Please design the flange that hangs the shoulder motor under a robot's reducer and keeps the reducer's grease off the motor. Datum: the motor's mounting face, shaft upward.

The motor has a 50 mm pilot 3 mm high, four 4.5 mm holes on a 70 mm circle at 45°, and a 14 mm shaft. It weighs 1.2 kg and reacts with about 2.5 N m at the joint's peak.

Above, the flange meets a flat face at z 8 round a 64 mm bore. There are four M5 threads on an 82 mm circle at 30, 150, 210 and 330°. The room round it is 94 mm wide. A coupling turns above z 16, at up to 5,000 rpm. Grease must not pass the bore or the shaft. 300 a year.

Two leak paths decide the shape: round the bore and along the shaft. One turned piece of 6061-T6 seals both and centres the motor; loads are slight.

The plate is Ø92 × 8 mm. Its spigot fits the 64 mm bore with 0.03 mm of play and rises 7 mm, to z 15, 1 mm under the coupling. A groove 1.6 mm deep and 2.7 wide in the spigot takes a 2 mm O-ring, squeezed by 20%.

For the shaft I use a standard 14 × 30 × 7 seal. Its seat starts at z 5.5 and is open at the top, so the seal presses in from the grease side against a shoulder with a 25 mm bore.

Below, the 50 mm pilot recess is 3.5 mm deep, so the motor seats on its face. Threads for the motor lie just outside the spigot, through the full 8 mm. It is turned in two chuckings, drilled and tapped on the mill, then anodised.

The model, in build123d:

```python
"""Shoulder motor flange."""

import math
from types import SimpleNamespace as Sizes
from build123d import *

FIT = 0.03
LEAD_IN = 0.5
CLEAR = {3: 3.4, 4: 4.5, 5: 5.5, 6: 6.6, 8: 9.0}
SHOULDER = Sizes(size=25, ratio=80, spline_d=85, spline_w=10, teeth_d=63.5, spline_circle=77, d=110, ring_from=11, length=37, ring_circle=102, pilot=92, m=4, thread=10.5, mouth=64)
FLANGE_D, FLANGE_T, FLANGE_SPIGOT, FLANGE_BORE, FLANGE_CIRCLE = 92, 8, 7, 25, 82  # motor flange
SEAL_D = 30
SEAL_Z = 5.5
GROOVE_W = 2.7
GROOVE_DEPTH = 1.6
GROOVE_Z = 11.2
LARGE = dict(frame=60, flange_t=6, pilot=50, pilot_h=3, circle=70, screws=4, shaft=14, shaft_l=30, rotor=30, cap=16, brake=0)
MOTOR_1 = Sizes(**LARGE, length=100, stack=50, plug=62)


def circle(d, count, start=0):
    return [(d / 2 * math.cos(a), d / 2 * math.sin(a)) for a in (math.radians(start + 360 * k / count) for k in range(count))]


def on_top(places, z):
    return [Pos(x, y, z) for x, y in places]


def section(*points):
    """A half section (radius, z), to be revolved about z."""
    with BuildSketch(Plane.XZ) as sketch:
        Polygon(*points, align=None)
    return sketch.sketch


def sleeve(outer, inner, low, high):
    return section((inner / 2, low), (outer / 2, low), (outer / 2, high), (inner / 2, high))


def cut_with(profile, places):
    """Subtracts the revolved profile at each place; a place's z points out of the work."""
    with BuildPart() as tool:
        revolve(profile, Axis.Z)
    add([place * tool.part for place in places], mode=Mode.SUBTRACT)


def holes(places, d, depth, lead=0):
    mouth = [(d / 2 + lead, 0), (d / 2, -lead)] if lead else [(d / 2, 0)]
    cut_with(section((0, 0), *mouth, (d / 2, -depth), (0, -depth)), places)


FLANGE_HOLES = circle(FLANGE_CIRCLE, 2, 30) + circle(FLANGE_CIRCLE, 2, 150)


def motor_holes(motor):
    return circle(motor.circle, motor.screws, 45)


unit = SHOULDER

c, spigot, pilot, top = LEAD_IN, (unit.mouth - FIT) / 2, LARGE["pilot"] / 2, FLANGE_T + FLANGE_SPIGOT
with BuildPart() as flange:
    revolve(section((pilot + c, 0), (FLANGE_D / 2, 0), (FLANGE_D / 2, FLANGE_T), (spigot, FLANGE_T), (spigot, top - c), (spigot - c, top),
                    (SEAL_D / 2 + c, top), (SEAL_D / 2, top - c), (SEAL_D / 2, SEAL_Z), (FLANGE_BORE / 2, SEAL_Z),
                    (FLANGE_BORE / 2, LARGE["pilot_h"] + c), (pilot, LARGE["pilot_h"] + c), (pilot, c)), Axis.Z)
    revolve(sleeve(unit.mouth, unit.mouth - 2 * GROOVE_DEPTH, GROOVE_Z - GROOVE_W / 2, GROOVE_Z + GROOVE_W / 2), Axis.Z, mode=Mode.SUBTRACT)
    holes(on_top(FLANGE_HOLES, FLANGE_T), CLEAR[5], FLANGE_T)
    holes(on_top(motor_holes(MOTOR_1), FLANGE_T), 4, FLANGE_T)

result = flange.part
```
